Ballast slabs hang on both sides of a hollow steel frame, and something inside the frame has to hold their studs. That is this part; we need 600 a year, two per machine.

The frame tube is 100 mm wide outside, with 8 mm walls. Measure from its left face: the part's axis runs straight across to the right face at 100 mm. An M20 stud enters from each side and reaches 30 mm in. The slabs bear flat on both faces, so nothing may stand proud there.

Each side carries 211 kg of slabs on two such places, with their centre of mass about 100 mm out from the face. The studs are tightened hard, and the machine jolts over rough yards. The tube must not be squeezed in when they are.

A solid bar right through the tube takes the clamping force from stud to slab without pulling the thin walls inward. I make it from 40 mm bright S355 bar, 100 mm long, flush with both faces, and weld it into each wall.

The welds have to vanish under the slabs. A 3 mm chamfer at each end gives them room, and they are dressed flush.

Each end is tapped M20, 32 mm deep, which takes the stud's 30 mm: one and a half diameters of thread. The tap drill runs 7.5 mm deeper, so 21 mm of solid steel remains between the two holes. Round the thread there is 10 mm of wall. Chamfering and tapping are short lathe work on bar that needs no turning on its diameter.

CAD program (CadQuery, mm):

```python
"""Weight boss."""

import cadquery as cq

PITCH = {3: 0.5, 4: 0.7, 5: 0.8, 6: 1, 8: 1.25, 10: 1.5, 12: 1.75, 16: 2, 20: 2.5}  # ISO 261 coarse threads
COLUMN_W = 100


def tapped(part, d, depth, *faces):
    """Blind tapped holes in the part's faces: the thread, and the tap drill three pitches further."""
    for face in faces:
        part = part.faces(face).workplane(origin=(0, 0, 0)).hole(d, depth)
        part = part.faces(face).workplane(origin=(0, 0, 0)).hole(tap_drill(d), depth + 3 * PITCH[d])
    return part


def tap_drill(d):
    return round(d - PITCH[d] + 0.01, 1)


boss = cq.Workplane("XY").circle(20).extrude(COLUMN_W)
boss = boss.faces("<Z or >Z").edges().chamfer(3)  # the welds lie in the chamfers, dressed flush
boss = tapped(boss, 20, 32, ">Z", "<Z")

result = boss
```
